- Upper front cover of a robot's chest; carries two cameras.
- Datum: body axis, heights from the floor.
- Shared outer surface: 254 mm wide and 151 forward at 1246; 268 and 160 at 1295; 274 and 156 at 1340; 270 and 127 at 1400.
- Neighbouring covers: below 1246; above a neckline at 1398 in front, rising to 1428; at the sides from x ±62 at 1246 out to ±112 at 1313. Arm openings at the sides.
- Frame plate 58 mm forward, M3 threads at x ±56, heights 1291 and 1332.
- Depth camera 90 x 25 x 25 at 1312, two M3 threads 45 apart in its back and midway between them a USB-C socket for a plug 12.4 x 6.5, lenses up to 32 mm off centre, view 90° wide.
- Wide-angle camera at 1269: 14 mm barrel, two screws 23 apart.
- Light knocks, indoors. 100 a year.

Camera pockets, long bosses and curved edges face different ways, and a mould would need several slides for 100 pieces a year. So the cover is printed in PA12 with a 3 mm wall, sanded and painted.

- The depth camera's pocket is open below. The camera goes in under the 3 mm rear wall, moves up and is screwed to that wall from behind.
- Unbroken, that wall would cover the camera's USB-C socket, and the camera couldn't be plugged in. So the wall has a notch in the middle of its lower edge, 14.4 mm wide and from 1307 up to 1316.3, which leaves 1 mm round the plug and 8.7 mm of wall above it.
- Its window is 82 x 18 mm. The camera sits about 5.5 mm behind the surface, so the outer lens needs 32 + 5.5 = 37.5 mm of the 41 mm half width.
- The wide-angle camera has a flat seat, a 14.6 mm hole and two 1.7 mm pilot holes.
- Four bosses, 10 mm across at the tip, reach back to the frame plate. Their screws sit in deep 6.4 mm wells.
- Gaps to the neighbours are 0.4 to 0.8 mm. A groove 0.8 mm deep crosses the breast at 1340.

The model, in build123d:

```python
"""Chest front."""

import math
from collections import namedtuple
from dataclasses import dataclass
from functools import cache
from build123d import *

SHOULDER_X, SHOULDER_Z = 190, 1367
TOP_Z = 1680
WALL = 3  # of covers
MOULD_DRAFT = 0.6  # of moulded covers
LEAN = math.tan(math.radians(MOULD_DRAFT))
SEAM = 0.4  # between two covers
UP = (0, 0, 1)
LEFT = (1, 0, 0)
BACK, FRONT = (0, 1, 0), (0, -1, 0)
FAR = 600  # reaches past any piece


def polar(radius, degrees):
    return radius * math.cos(math.radians(degrees)), radius * math.sin(math.radians(degrees))


def outline(points):
    """A face from corners (x, y) or (x, y, corner radius)."""
    edges, ends = [], []
    for before, here, after in zip(points[-1:] + points[:-1], points, points[1:] + points[:1]):
        p = Vector(*here[:2])
        if len(here) < 3 or not here[2]:
            ends.append((p, p))
            continue
        a, b = (Vector(*before[:2]) - p).normalized(), (Vector(*after[:2]) - p).normalized()
        half = math.acos(a.dot(b)) / 2
        ends.append((p + a * here[2] / math.tan(half), p + b * here[2] / math.tan(half)))
        edges.append(Edge.make_three_point_arc(ends[-1][0], p + (a + b).normalized() * (here[2] / math.sin(half) - here[2]), ends[-1][1]))
    edges += [Edge.make_line(a[1], b[0]) for a, b in zip(ends, ends[1:] + ends[:1]) if (a[1] - b[0]).length > 1e-6]
    face = Face(Wire.combine(edges)[0])
    return face if face.normal_at().Z > 0 else -face


def oblong(x0, x1, y0, y1, radius=0):
    return outline([(x0, y0, radius), (x1, y0, radius), (x1, y1, radius), (x0, y1, radius)])


def lever(r0, y0, r1, y1):
    """Two circles on the y axis, joined by their tangents."""
    lean = math.degrees(math.asin((r0 - r1) / (y1 - y0)))
    (a, b), (c, d) = polar(r0, lean), polar(r1, lean)
    return Face(Wire([Edge.make_line((a, y0 + b), (c, y1 + d)), Edge.make_three_point_arc((c, y1 + d), (0, y1 + r1), (-c, y1 + d)),
                      Edge.make_line((-c, y1 + d), (-a, y0 + b)), Edge.make_three_point_arc((-a, y0 + b), (0, y0 - r0), (a, y0 + b))]))


def prism(face, axis, start, end):
    """A face pulled along an axis. Its x and y are: along "x", y and z; along "y", x and z; along "z", x and y."""
    plane, way = {"x": (Plane.YZ.offset(start), LEFT), "y": (Plane.XZ.offset(-start), BACK), "z": (Plane.XY.offset(start), UP)}[axis]
    return Solid.extrude(plane * face, Vector(way) * (end - start))


def block(x0, x1, y0, y1, z0, z1):
    return prism(oblong(x0, x1, y0, y1), "z", z0, z1)


def rod(diameter, at, along, length):
    return Solid.make_cylinder(diameter / 2, length, Plane(at, z_dir=along))


Thread = namedtuple("Thread", "pitch clear head key")
METRIC = {2: Thread(0.4, 2.4, 3.8, 1.5), 2.5: Thread(0.45, 2.9, 4.5, 2), 3: Thread(0.5, 3.4, 5.5, 2.5), 4: Thread(0.7, 4.5, 7, 3),
          5: Thread(0.8, 5.5, 8.5, 4), 6: Thread(1, 6.6, 10, 5), 8: Thread(1.25, 9, 13, 6), 10: Thread(1.5, 11, 16, 8), 12: Thread(1.75, 13.5, 18, 10)}
Bearing = namedtuple("Bearing", "name bore outside width grams")


def even(rows, step):
    """Rows at even steps, on curves that pass through the given ones and never overshoot them."""
    runs = [math.hypot(b[0] - a[0], max(abs(v - u) for u, v in zip(a[1:], b[1:]))) for a, b in zip(rows, rows[1:])]
    rates = [[(v - u) / h for u, v in zip(a, b)] for a, b, h in zip(rows, rows[1:], runs)]
    slopes = [rates[0], *([2 * p * q / (p + q) if p * q > 0 else 0 for p, q in zip(a, b)] for a, b in zip(rates, rates[1:])), rates[-1]]
    out, count = [], max(round(sum(runs) / step), 5)
    for i in range(count + 1):
        s, k = i * sum(runs) / count, 0
        while k < len(runs) - 1 and s > runs[k]:
            s, k = s - runs[k], k + 1
        t, h = s / runs[k], runs[k]
        out.append([(1 + 2 * t) * (1 - t) ** 2 * a + t * (1 - t) ** 2 * h * p + t * t * (3 - 2 * t) * b + t * t * (t - 1) * h * q
                    for a, b, p, q in zip(rows[k], rows[k + 1], slopes[k], slopes[k + 1])])
    return out


def thinned(rows, wall, signs):
    """The rows of the room inside a wall; signs says which way each size moves."""
    out = []
    for k, row in enumerate(rows):
        a, b = rows[max(k - 1, 0)], rows[min(k + 1, len(rows) - 1)]
        out.append([row[0], *(v + sign * wall * min(math.hypot(1, (q - p) / (b[0] - a[0])), 3.5) for v, p, q, sign in zip(row[1:], a[1:], b[1:], signs))])
    return out


def girth(z, flat, half, front, back):
    """The outline of the trunk at one height: a flat breast, and flanks that sweep round to the back."""
    side = [(flat, -front), (flat + 0.52 * (half - flat), -0.82 * front), (flat + 0.87 * (half - flat), -0.5 * front), (half, 0), (0.91 * half, 0.52 * back), (0.65 * half, 0.9 * back), (0.3 * half, back)]
    left, right = [Vector(x, y, z) for x, y in side], [Vector(-x, y, z) for x, y in side[::-1]]
    return Wire([Edge.make_spline(left, parameters=list(range(7))), Edge.make_line(left[-1], right[0]), Edge.make_spline(right, parameters=list(range(7))), Edge.make_line(right[-1], left[0])])


def trunk(rows, wall=0, step=22):
    """A smooth solid along z through rows (z, flat, half, front, back); with wall, the room inside it, open at both ends."""
    rows = even(rows, step)
    if wall:
        rows = thinned(rows, wall, (-0.3, -1, -1, -1))
        rows[0][0], rows[-1][0] = rows[0][0] - 0.5, rows[-1][0] + 0.5
    return Solid.make_loft([girth(*row) for row in rows])


BOSS, BOSS_FLOOR = 10, 2.5  # of covers, for M3 screws


def boss(d, at, way, length):
    """With draft; d is at its tip."""
    return Solid.make_cone(d / 2, d / 2 + length * LEAN, length, Plane(at, z_dir=way))


def screw_wells(fixings, shape=boss):
    return [shape(6.4, seat, way, 150) for seat, (_, way) in zip(head_seats(fixings), fixings)]


def hollowed(skin, room, fixings=(), solid=(), shape=rod):
    """A cover: its skin less its room. At each fixing (a point on the frame, and the way out) a boss reaches in, with a deep seat for the screw."""
    kept = [shape(BOSS, at, way, 150) for at, way in fixings] + list(solid)
    shell = skin - (room.cut(*kept) if kept else room)
    for (at, way), well in zip(fixings, screw_wells(fixings, shape)):
        shell -= well + rod(METRIC[3].clear, Vector(at) - Vector(way), way, BOSS_FLOOR + 2)
    return shell


def head_seats(fixings):
    return [tuple(Vector(at) + Vector(way) * BOSS_FLOOR) for at, way in fixings]


def cut_from(shell, within=(), without=()):
    """One cover out of a shell."""
    with BuildPart() as cover:
        add(shell)
        for region in within:
            add(region, mode=Mode.INTERSECT)
        for region in without:
            add(region, mode=Mode.SUBTRACT)
    return cover.part


def half_space(axis, side, start=SEAM / 2):
    limits = [-FAR, FAR, -FAR, FAR, 0, 2 * TOP_Z]
    limits["xyz".index(axis) * 2 + (side < 0)] = side * start
    return block(*limits)


B6700, B6703 = Bearing("thin ball bearing 6700-2RS C4 10x15x4", 10, 15, 4, 2), Bearing("thin ball bearing 6703-2RS C4 17x23x4", 17, 23, 4, 4)
Core = namedtuple("Core", "name main small seal key bore power signal poles")  # motor shaft's and cable tube's bearings, seal, key, the tube's bore, its insert's two bores, pole pairs of output and motor
Rear = namedtuple("Rear", "name outside brake brake_length brake_nm screws m leads")  # brake chamber and driver board
ARM_CORE = Core("Arm", B6703, B6700, (20, 26), (2, 8), 8.2, 4.2, 3.3, (25, 34))
SHOULDER_REAR = Rear("Shoulder", 64, 50, 14, 1.1, 57, 2, 4.5)  # through the gearing, the brake holds 1.8 times the level arm and its load


@dataclass(frozen=True)
class Size:
    name: str
    rim: float  # of the output flange, and of the links on both sides
    gear: float  # the reducer's outside
    gear_length: float
    wave: float
    output: float  # the rigid ring
    spigot: float  # on the flange
    fixed_circle: float
    output_circle: float
    m: float  # of the screws and dowels on both circles
    count: int
    stator: float
    stator_bore: float
    stack: float
    winding: float  # at each end of the stack
    plate: float  # thickness of the front plate
    flange: float  # of the housing's flange
    rim_top: float
    spigot_top: float
    core: Core
    rear: Rear
    ratio: int
    motor_nm: float
    volts: int
    dowel_angle: float  # of the output's dowels, clear of its screws
    rated: float  # at the output: the lesser of what motor and reducer give
    peak: float
    seal_rise: float = 3  # the seal's boss reaches so far into the reducer
    cup: bool = False  # the flexspline is a cup and turns the output; otherwise it is a hat, and stands

    @property
    def seat(self):
        """The station along the axis, from the output down, that bears on the link."""
        return round(-self.gear_length - self.plate - self.flange, 2)


SHOULDER = Size("Shoulder", 82, 78, 14, 48, 64, 64, 71, 56, 3, 6, 60, 36, 16, 2, 2.5, 3, 5, 15, ARM_CORE, SHOULDER_REAR, 100, 0.8, 24, 60, 60, 120)
Knuckle = namedtuple("Knuckle", "driver carries plane depth radius collar rows")  # a collar on a roll joint, and a barrel that holds the next bend joint
SHOULDER_LINK = Knuckle(SHOULDER, SHOULDER, 10, 77, 41, 59, [(2, -56, 5, 39.5, 4), (26, -55, 5, 38.5, 3.2), (42, -45, 5, 34, 2.5), (48, -36, 5, 29, 2.3)])
ARM_X = SHOULDER_X - SHOULDER_LINK.collar - SHOULDER.rim_top  # the plane of the first arm joint
ARM_SEAT_X = ARM_X + SHOULDER.seat
FRAME_Y, CHEST_T, CHEST_TOP = 48, 10, 1414  # the frame's two plates
FRAME_OUT = FRAME_Y + CHEST_T
CHEST_ROWS = [(1120, 45, 102, 117, 90), (1148, 47, 106, 124, 91), (1185, 51, 114, 135, 92), (1246, 58, 127, 151, 93), (1295, 60, 134, 160, 95), (1340, 60, 137, 156, 97),
              (1375, 59, 137, 144, 96), (1400, 58, 135, 127, 93), (1420, 54, 128, 104, 85), (1438, 42, 110, 74, 73), (1452, 26, 77, 58, 58), (1466, 14, 47, 44, 44), (1488, 9, 33, 32, 32), (1530, 8, 30, 29, 29)]
NECKLINE = [(-FAR, 1386), (-160, 1386), (-50, 1431, 60), (40, 1412, 60), (FAR, 1412)]  # (y, z): the black yoke lies above
HEM = [(-FAR, 1148), (-118, 1148), (-30, 1125, 60), (FAR, 1125)]
PANEL_SEAM, UPPER_SEAM = 1246, 1340
CHEST_CAMERA_Z, CHEST_CAMERA_Y, CHEST_EYE, BACK_EYE = 1312, -129, (-148, 1269), (89, 1345)
BREAST_SCREWS = [(x, z) for x in (-56, 56) for z in (1291, 1332)]
APRON_SCREWS = [(x, 1168) for x in (-40, 40)]
FLANK_SCREWS = [(69, 1182), (86, 1266)]
YOKE_BOSSES = [(x, y) for x in (-62, 62) for y in (-FRAME_Y - CHEST_T / 2, FRAME_Y + CHEST_T / 2)]


def on_frame(spots, side):
    """Fixings on the outer face of the front (-1) or the rear (1) plate."""
    return [((x, side * FRAME_OUT, z), (0, side, 0)) for x, z in spots]


def flank_fixings(side):
    return on_frame([(side * x, z) for x, z in FLANK_SCREWS], 1)


YOKE_FIXINGS = [((x, y, CHEST_TOP), UP) for x, y in YOKE_BOSSES]


def armhole(inset):
    return lever(12 - inset, 1272, 50 - inset, SHOULDER_Z + 6)


def eye_screws(y, z):
    return [(x, y, z) for x in (-11.5, 11.5)]


@cache
def chest_shell():
    (front_y, front_z), (back_y, back_z) = CHEST_EYE, BACK_EYE
    fixings = on_frame(BREAST_SCREWS + APRON_SCREWS, -1) + on_frame(BREAST_SCREWS + APRON_SCREWS, 1) + flank_fixings(1) + flank_fixings(-1) + YOKE_FIXINGS
    pads = [block(-48.5, 48.5, -FAR, CHEST_CAMERA_Y + WALL, CHEST_CAMERA_Z - 13, CHEST_CAMERA_Z + 13), block(-16, 16, -FAR, front_y, front_z - 10, front_z + 10), block(-16, 16, back_y, FAR, back_z - 10, back_z + 10)]
    shell = hollowed(trunk(CHEST_ROWS, step=17), trunk(CHEST_ROWS, WALL, 17), fixings, pads, boss)
    shell -= [block(-45.3, 45.3, CHEST_CAMERA_Y - 25.3, CHEST_CAMERA_Y, CHEST_CAMERA_Z - 14, CHEST_CAMERA_Z + 14), rod(14.6, (0, front_y + 1, front_z), FRONT, 30), rod(14.6, (0, back_y - 1, back_z), BACK, 30),
              *[rod(1.7, at, FRONT, 6) for at in eye_screws(*CHEST_EYE)], *[rod(1.7, at, BACK, 6) for at in eye_screws(*BACK_EYE)]]
    shell -= block(-45.3, 45.3, CHEST_CAMERA_Y - 1, CHEST_CAMERA_Y + WALL + 1, CHEST_CAMERA_Z - 14, CHEST_CAMERA_Z - 5)  # the camera comes in from below
    shell -= block(-7.2, 7.2, CHEST_CAMERA_Y - 1, CHEST_CAMERA_Y + WALL + 1, CHEST_CAMERA_Z - 6, CHEST_CAMERA_Z + 4.3)  # and its plug from behind
    shell -= [prism(oblong(-41, 41, CHEST_CAMERA_Z - 9, CHEST_CAMERA_Z + 9, 8.5), "y", -FAR, CHEST_CAMERA_Y - 20), *[rod(METRIC[3].clear, (x, CHEST_CAMERA_Y - 1, CHEST_CAMERA_Z), BACK, 5) for x in (-22.5, 22.5)]]
    return shell - [prism(outline([*HEM, (FAR, 0), (-FAR, 0)]), "x", -FAR, FAR), *[prism(armhole(-SEAM), "x", *sorted((side * (ARM_SEAT_X + 2), side * FAR))) for side in (1, -1)]]


def yoke_region(more=0):
    above = prism(outline([*[(y, z - more, *r) for y, z, *r in NECKLINE], (FAR, TOP_Z), (-FAR, TOP_Z)]), "x", -FAR, FAR)
    return above.fuse(*[rod(BOSS + 0.4, (x, y, z - 1), UP, 30) for (x, y, z), _ in YOKE_FIXINGS])


def flank_region(side, more=0):
    half = [(44 - more, 1100), (67 - more, 1284 + more, 60), (112 - more, 1316 + more, 70), (FAR, 1340 + more), (FAR, 1100)]
    return prism(outline([(side * x, *rest) for x, *rest in half]), "y", -FAR, FAR)


groove = block(-52, 52, -FAR, -155.2, UPPER_SEAM - 0.4, UPPER_SEAM + 0.4)

result = cut_from(chest_shell(), [half_space("y", -1), half_space("z", 1, PANEL_SEAM + SEAM)], [yoke_region(SEAM), flank_region(1, SEAM), flank_region(-1, SEAM), groove])
```
